A toy robot's upper body turns from side to side as it walks. The part wanted here passes that motion from a torsion spring to the torso.

Take the lever's pivot as origin, x along it from the gearbox's middle, z up.

- Pivot: a greased ABS post, 4.28 mm in diameter at its end (x = 24.2) and slightly thicker toward the gearbox. A screw with an 8 mm washer closes the end.
- Driving link: on the same post up to x = 18.2. It rocks 14° each way and has a lug between the spring's legs, 6.6 to 8.2 mm above the pivot.
- Spring: 1 mm wire, 7.5 mm inside diameter, 3.6 mm long, between x = 18.2 and 22. Its two legs point up, 7.5 mm apart inside, and reach 12.5 mm above the pivot. They must pinch this part too, so that it follows the link until the torso is forced.
- Torso: two upright ribs 4.4 mm apart, met at x = 23, z = 25.5. The torso turns about a vertical axis at x = 0, 15° each way.

The spring opens at 58 N·mm. We build 200,000 robots a year.

The torso turns about an upright axis while the lever rocks about a level one, so the contact between them tilts and slides. A 4 mm ball between the ribs allows both, with 0.2 mm of play a side. At 25.5 mm up and 14° it moves 6.2 mm, which turns the torso 15°.

I mould it in nylon, which slides well on the ABS ribs and post. The mould parts through the ball's middle, which is also the middle of the 2 mm arm, so the ball needs no slide.

A 7.2 mm sleeve reaches from the arm toward the link. It carries the spring's coils and gives the lever a bearing nearly 6 mm long on the post. A lug 7.5 mm wide, 9.6 to 11.2 mm up, fills the gap between the spring's legs above the link's own lug.

The arm narrows to 2.4 mm under the ball. The spring starts to open at 58 / 25.5 = 2.3 N on the ball, so the neck is lightly loaded.

CAD program (OpenSCAD, mm):

```openscad
// Waist lever. Its sleeve carries the waist spring, its lug is driven by it, and its ball turns the torso; the origin lies on its pivot, in the gearbox's middle.

$fn = 96;

PLAY = 0.2;  // between mouldings that run on each other
BALL_D = 4;
BALL_NECK_D = 2.9;
LINK_X = 16.4;
LINK_T = 1.8;
LEVER_T = 2;
LEVER_LONG = 25.5;
LEVER_BALL_X = 23;
LEVER_PIVOT_D = 4.4;
WAIST_SPRING_R = 4.25;
WAIST_SPRING_WIRE = 1;
LEVER_LUG = [9.6, 11.2];
eps = 0.01;

// A closed outline from its half on +x.
function both_sides(half) =
    concat(half, [for (i = [len(half) - 1:-1:0]) if (half[i][0] != 0) [-half[i][0], half[i][1]]]);

// Sketches in (y, z), built along x.
module across() {
    rotate([90, 0, 90]) children();
}

// A rib or pad: a rectangle at height tip, which grows by its draft toward a higher root.
module slab(x0, x1, y0, y1, root, tip, draft = 0.6) {
    size = [x1 - x0, y1 - y0];
    grow = 2 * (root - tip) * tan(draft);
    translate([(x0 + x1) / 2, (y0 + y1) / 2, tip])
        linear_extrude(height = root - tip, scale = [1 + grow / size[0], 1 + grow / size[1]])
            square(size, center = true);
}

// A boss or a cored hole: d across at height tip, and wider by its draft toward root.
module peg(d, root, tip, draft = 0.6) {
    h = abs(tip - root);
    wide = d / 2 + h * tan(draft);
    translate([0, 0, min(root, tip)])
        cylinder(h = h, r1 = root < tip ? wide : d / 2, r2 = root < tip ? d / 2 : wide);
}

LEVER_X = LEVER_BALL_X - LEVER_T / 2;
LEVER_END_X = LEVER_BALL_X + LEVER_T / 2 + PLAY;

// Stands between the legs of the waist spring.
module spring_lug(span, root, tip) {
    half = WAIST_SPRING_R - WAIST_SPRING_WIRE / 2 - 0.02;
    slab(-half, half, span[0], span[1], root, tip);
}

r = LEVER_PIVOT_D / 2 + 1.7;
neck = BALL_NECK_D / 2 - 0.25;

module lever() {
    difference() {
        union() {
            across() {
                translate([0, 0, LEVER_X])
                    linear_extrude(height = LEVER_T) {
                        circle(r);
                        polygon(both_sides([
                            [r, 0],
                            [r, LEVER_LUG[1] + 0.2],
                            [neck, LEVER_LONG - 4],
                            [neck, LEVER_LONG]
                        ]));
                    }
                peg(2 * WAIST_SPRING_R - WAIST_SPRING_WIRE - 0.3, LEVER_X + eps, LINK_X + LINK_T + 0.05);
                spring_lug(LEVER_LUG, LEVER_X + eps, LINK_X + LINK_T + 0.1);
            }
            translate([LEVER_BALL_X, 0, LEVER_LONG]) sphere(d = BALL_D);
        }
        across() peg(LEVER_PIVOT_D + PLAY - 0.1, LINK_X + LINK_T, LEVER_END_X, draft = 0.55);
    }
}

lever();
```
